A swimming toy's battery hatch needs an outer cover that restores the belly's shape and opens with a fingernail at every charge. Measured aft from the front edge of the belly opening and up from the belly's outer face, the opening is 27.6 mm wide at 0, 36.6 mm from 5.3 to 42.3, 27.6 mm again at 47.1, and ends in a 10 mm wide tail at 51.3. Across, the belly is flat for 26 mm, then rises 5 mm toward each flank; lengthwise it climbs 2.8 mm to the front edge. A 10 mm wide ledge ahead of the opening has its top at 5.8 mm; a catch behind it has its face at 51.2 and its top at 11 mm. The hatch's underside lies at 4.4 mm from 7 to 44. A nail notch, 10 mm wide and 5 mm deep, runs back to 57. The cover lives in pool water, keeps nothing watertight, and 100,000 are needed a year.

The cover must hold without tools and come off without breaking, so it hooks in at the front and clicks at the rear. I mould it in ABS, 1.7 mm thick, following the belly with 0.2 mm clearance round most of the opening.

The front hook is 8 mm wide and 1.2 mm thick and reaches 2 mm over the ledge. The rear clip is also 8 mm wide. It is 1.25 mm thick at its foot and bends 0.7 mm over about 9.3 mm to pass the catch: 1.5 x 1.25 x 0.7 / 9.3² = 1.5% strain, which ABS takes repeatedly if the foot is rounded. Sharp corners can double the strain there, so the foot has a 0.5 mm radius in front and behind; the rear one stands on a small pad over the root of the lip. The barb's underside is a ramp, so a pull releases it. Bending the clip takes about 8 N, and with friction of 0.3 wet to 0.5 dry a 45° ramp would make the pull 8 x 1.3 / 0.7 = 15 N to 8 x 1.5 / 0.5 = 24 N. That is too stiff for a fingernail at every charge, so the ramp stands at 60° from the belly, which brings the pull to 8 x (0.58 + 0.3) / (1 - 0.58 x 0.3) = 8.5 N to 8 x (0.58 + 0.5) / (1 - 0.58 x 0.5) = 12 N.

A lip stands 1.8 mm past the opening, over the notch, and gives the nail its hold. Two cross ribs reach up to the hatch, touching at the rear and 0.3 mm short in front, so a thumb cannot push the cover in. The barb needs a slide from the rear.

The model, in build123d:

```python
"""Belly cover. Hooked in at the front and clicked shut at the rear, where a lip stands out over a notch for the fingernail

y runs aft and z up; the front edge of the belly opening is at y = 43.7, and the belly's outer face at z = 11.
"""

from functools import cache
from math import hypot
from build123d import *

WALL = 1.7
DRAFT = 1
GAP = 0.2
HEAD = [
    (0, 50.2, (1, 50), (1.6, 49.3), (1.8, 47.5), (1.3, 46.8), (0.7, 46.4)),
    (3.5, 52.9, (3, 52.4), (5.1, 50.3), (5.7, 45.1), (4.6, 43.4), (2.6, 42.2)),
    (8, 56, (5, 55), (8.7, 50.9), (9.6, 42), (8, 39), (4.6, 36.8)),
    (14, 59.2, (6.7, 57.8), (12.6, 51.6), (13.6, 38.7), (10.8, 34.8), (6.2, 31.4)),
    (22, 62.1, (8.1, 60.5), (16.4, 53), (17.3, 34.3), (13.6, 29.6), (8, 25.2)),
    (31, 64.4, (9.1, 62.8), (18.7, 54.7), (19.7, 29.9), (15.6, 24.3), (9.6, 19.4)),
    (42, 66.6, (9.9, 65.1), (20.4, 56.1), (21.5, 24.5), (18.2, 19.3), (11.6, 14.2)),
    (54, 68.2, (10.6, 66.9), (21.5, 57.2), (22.7, 22.5), (20, 16.8), (12.7, 11.7)),
    (68, 68.9, (11.1, 67.8), (22.2, 57.7), (23.5, 22.5), (20.7, 16), (13, 11)),
    (84, 68.9, (11.4, 68.1), (22.6, 57.8), (24, 22.5), (21.1, 16), (13, 11)),
    (102, 68.6, (11.5, 68), (22.7, 57.4), (24.2, 22.5), (21.3, 16), (13, 11)),
    (122, 67.9, (11.2, 67.4), (22.5, 56.4), (24.1, 22.5), (21.2, 16), (13, 11)),
    (142, 66.9, (10.7, 66.4), (22, 55), (23.7, 22.5), (20.8, 16), (13, 11)),
    (164, 65.7, (10, 65.2), (21, 53.6), (22.8, 22.5), (20, 16), (13, 11)),
]
BELLY_Z = 11
JAW_SET_IN = 0.4
SHOULDER_BEAD = (1.6, 0.4)
BARB = 0.7
TRAY_Z = 15.4
COVER = [(13.8, 43.7), (18.3, 49), (18.3, 86), (13.8, 90.8), (5, 90.8), (5, 95)]
LEDGE_Z, CATCH_Z, CLIP_W, COVER_POSTS = 16.8, 22, 8, (56, 84)
NAIL_LIP = 1.8
FOOT_R = 0.5  # at the clip's foot, which bends at every opening


def mirrored(half):
    """The closed outline that a half makes with its mirror image."""
    return [*half, *[(-x, y) for x, y in half[::-1]]]


def oblong(x0, x1, y0, y1):
    return [(x0, y0), (x1, y0), (x1, y1), (x0, y1)]


def between(a, b, share):
    return tuple(u + (v - u) * share for u, v in zip(a, b))


def shifted(a, b, distance):
    """The line through a and b, moved to its left: its normal and its distance from the origin."""
    length = hypot(b[0] - a[0], b[1] - a[1])
    nx, ny = (a[1] - b[1]) / length, (b[0] - a[0]) / length
    return nx, ny, nx * a[0] + ny * a[1] + distance


def crossing(one, other):
    (a, b, c), (d, e, f) = one, other
    return (c * e - b * f) / (a * e - b * d), (a * f - c * d) / (a * e - b * d)


def inset(outline, distance):
    """The outline moved inward all round."""
    sides = list(zip(outline, [*outline[1:], outline[0]]))
    way = 1 if sum(a[0] * b[1] - b[0] * a[1] for a, b in sides) > 0 else -1
    lines = [shifted(a, b, way * distance) for a, b in sides]
    return [crossing(lines[k - 1], lines[k]) for k in range(len(lines))]


def prism(outline, z0, z1, draft=DRAFT, corner=0):
    """An outline at z0, drawn up or down to z1; it narrows by the draft on the way."""
    with BuildPart() as body:
        with BuildSketch(Plane.XY.offset(z0)) as plan:
            Polygon(*outline, align=None)
            if corner:
                fillet(plan.vertices(), corner)
        extrude(amount=z1 - z0, taper=draft)
    return body.part


def across(profile, x0, x1, foot=0):
    """A side view, in y and z, drawn from x0 to x1. Its corners at the height of a foot are rounded."""
    with BuildPart() as body:
        with BuildSketch(Plane.YZ.offset(x0)) as side:
            Polygon(*profile, align=None)
            if foot:
                fillet([corner for corner in side.vertices() if abs(corner.Y - foot) < 0.01], FOOT_R)
        extrude(amount=x1 - x0)
    return body.part


def head_corners(row, upper):
    """Half a section, anticlockwise: from the rim up to the crown, or from the keel out to the rim."""
    y, crown, crease, shoulder, rim, bilge, edge = row
    return [rim, shoulder, crease, (0, crown)] if upper else [(0, edge[1]), edge, bilge, (rim[0] - JAW_SET_IN, rim[1])]


def head_section(k, upper, depth):
    """Section k of a shell, depth under the skin. Its flanks run on past the rim."""
    before, after = HEAD[max(k - 1, 0)], HEAD[min(k + 1, len(HEAD) - 1)]
    here, fore, aft = (head_corners(row, upper) for row in (HEAD[k], before, after))
    lines = []
    for i in range(3):
        nx, nz, _ = shifted(here[i], here[i + 1], 0)
        (x0, z0), (x1, z1) = (between(c[i], c[i + 1], 0.5) for c in (fore, aft))
        slope = (nx * (x1 - x0) + nz * (z1 - z0)) / (after[0] - before[0])
        lines.append(shifted(here[i], here[i + 1], depth * hypot(1, slope)))
    y, past = HEAD[k][0], 3 + depth
    first, second = crossing(lines[0], lines[1]), crossing(lines[1], lines[2])
    if not upper:
        top = crossing(lines[2], (0, 1, here[3][1] + past))
        return Wire.make_polygon([(x, y, z) for x, z in mirrored([first, second, top])])
    foot, crown = crossing(lines[0], (0, 1, here[0][1] - past)), crossing(lines[2], (1, 0, 0))
    flank = [second, first, foot]
    if not depth:
        width, rise = (size * min(first[0] / 12, 1) for size in SHOULDER_BEAD)
        root, crest = (between(first, second, share * width / hypot(second[0] - first[0], second[1] - first[1])) for share in (1, 0.45))
        flank[1:1] = [root, (crest[0], crest[1] + rise)]
    points = [(x, y, z) for x, z in mirrored(flank)]
    return Wire([*map(Edge.make_line, points, points[1:]), Edge.make_three_point_arc(points[-1], (0, y, crown[1]), points[0])])


@cache
def head_body(upper, depth=0):
    """All that lies deeper than depth under the upper or the lower skin."""
    return Solid.make_loft([head_section(k, upper, depth) for k in range(bool(depth), len(HEAD))])


def cover_hole(margin=0):
    return prism(inset(mirrored(COVER), margin), BELLY_Z - 1, CATCH_Z + 0.3, 0.5)


front, rear, half = COVER[0][1] + GAP, COVER[-1][1] - GAP - 0.1, CLIP_W / 2
with BuildPart() as cover:
    add(head_body(False) & cover_hole(GAP))
    add(head_body(False, WALL), mode=Mode.SUBTRACT)
    hook = [(front + 0.1, 14.4), (front + 0.1, LEDGE_Z), (front - 2.2, LEDGE_Z), (front - 2.2, LEDGE_Z + 1.2), (front + 1.3, LEDGE_Z + 1.2), (front + 1.5, 14)]
    tip = rear + GAP + BARB
    steep = 3 ** 0.5  # the barb's underside is a ramp of 60 degrees; the clip bends at about 8 N, and the pull is 8.5 to 12 N with friction
    foot = 12.65  # just under the skin's inner face; a pad there carries the rounding on both sides of the clip
    clip = [(rear + 0.5, 12), (rear + 0.5, foot - 0.05), (rear - 0.05, foot),
            (rear - 0.05, CATCH_Z - 0.25 * steep), (tip, CATCH_Z + BARB * steep), (tip, CATCH_Z + BARB * steep + 0.3),
            (rear - 0.55, CATCH_Z + 4), (rear - 1.05, CATCH_Z + 4), (rear - 1.3, foot), (rear - 1.9, foot - 0.05), (rear - 1.9, 12)]
    for profile, rounded in ((hook, 0), (clip, foot)):
        add(across(profile, -half - 1, half + 1, rounded) & prism(oblong(-half, half, 30, 110), 11.5, CATCH_Z + 5))
    end = COVER[-1][1] + NAIL_LIP
    add(across([(rear - 1, BELLY_Z + 0.1), (end, BELLY_Z + 0.1), (end, BELLY_Z + 1.2), (rear - 1, BELLY_Z + 1.5)], -half - 0.5, half + 0.5))
    add([prism(oblong(-4, 4, y - 0.5, y + 0.5), TRAY_Z - play, z, -DRAFT) for y, z, play in zip(COVER_POSTS, (12.5, 12), (0.3, 0))])

result = cover.part
```
